- One of two supports that hold a carrying handle on a robot's upper arm.
- Datum: the arm's axis, x toward the handle.
- Arm: a painted aluminium tube, Ø88, that mustn't be drilled. Under one of the two supports and its opposite half lie the countersunk heads of eight M4 screws in the tube's end, four under each, 0.25 mm below its surface.
- Opposite half: its face lies at x = −0.5, with M4 threads at y = ±50.
- Handle: a flat foot 16 mm wide at x = 66, with one M5 thread 9 mm deep pointing away from the arm. Nothing may stick out on the handle's outer side.
- Load: the machine weighs 21.5 kg. If it is lifted askew, one support takes it all, and a jerk doubles that to 420 N along x.
- Workshop use, gloves, spatter.
- 600 a year.

Since the tube can't be drilled, the handle's support is half of a clamp ring. It is milled from flat bar 16 mm thick, the width of the handle's foot, and anodised.

- **Ring:** bore Ø88, outside Ø100, so the wall is 6 mm. The seats of the M4 heads cut into it and leave 2.9 mm at the thinnest; 210 N on each screw makes about 20 MPa there. Tightening makes more: at 1 N m an M4 pulls with about 1250 N, which makes about 120 MPa, half of what 6061-T6 yields at. So the two screws get 1 N m and no more. The split face lies at x = 0.5, which leaves a 1 mm gap for the two M4 screws to close on the tube.
- **Ears:** 110 mm across. Each screw carries 210 N of the jerk, about 24 MPa in an M4.
- **Lug:** it reaches out to the handle's foot at x = 66. The M5 goes in from the bore, so the tube covers its head. It bears on 8.5 mm of metal, and 420 N gives about 30 MPa in it.
- **Corners:** 5.5 mm fillets where ears and lug leave the ring.

The part in OpenSCAD (millimetres):

```openscad
// Handle clamp. Half of a clamp round the upper arm; the one with the lug carries the handle.

$fn = 96;
eps = 0.01;

CLEAR_M4 = 4.5;
CLEAR_M5 = 5.5;
HEAD_SEAT_M4 = 7.5;
HEAD_SEAT_M5 = 9.5;

UPPER_TUBE_D = 88;
HANDLE_WIDTH = 16;
HANDLE_FOOT = 66;
COLLAR_D = 100;
COLLAR_GAP = 1;
COLLAR_EAR = [8, 110];
COLLAR_SCREWS = 100;
COLLAR_FILLET = 5.5;
SEAT_DEPTH = 14.5;

// A through hole down from its mouth at the origin, with z out of the work.
// seat: counterbore: diameter, depth
module drill(d, depth, seat) {
    translate([0, 0, -depth - eps]) cylinder(d = d, h = depth + eps);
    translate([0, 0, -seat[1]]) cylinder(d = seat[0], h = seat[1] + eps);
}

module outline() {
    offset(r = -COLLAR_FILLET) offset(delta = COLLAR_FILLET) {
        circle(d = COLLAR_D, $fn = 360);
        square([2 * COLLAR_EAR[0], COLLAR_EAR[1]], center = true);
        translate([0, -HANDLE_WIDTH / 2]) square([HANDLE_FOOT, HANDLE_WIDTH]);
    }
}

module half_profile() {
    intersection() {
        difference() {
            outline();
            circle(d = UPPER_TUBE_D, $fn = 360);
        }
        translate([COLLAR_GAP / 2, -COLLAR_EAR[1]])
            square([HANDLE_FOOT + 1, 2 * COLLAR_EAR[1]]);
    }
}

module collar_holes() {
    x = COLLAR_EAR[0] + 14;
    for (s = [-1, 1])
        translate([x, s * COLLAR_SCREWS / 2, 0]) rotate([0, 90, 0])
            drill(CLEAR_M4, x, [HEAD_SEAT_M4, SEAT_DEPTH]);
}

module lug_hole() {
    translate([UPPER_TUBE_D / 2 - 1, 0, 0]) rotate([0, -90, 0])
        drill(CLEAR_M5, HANDLE_FOOT - UPPER_TUBE_D / 2 + 1, [HEAD_SEAT_M5, SEAT_DEPTH]);
}

difference() {
    linear_extrude(height = HANDLE_WIDTH, center = true) half_profile();
    collar_holes();
    lug_hole();
}
```
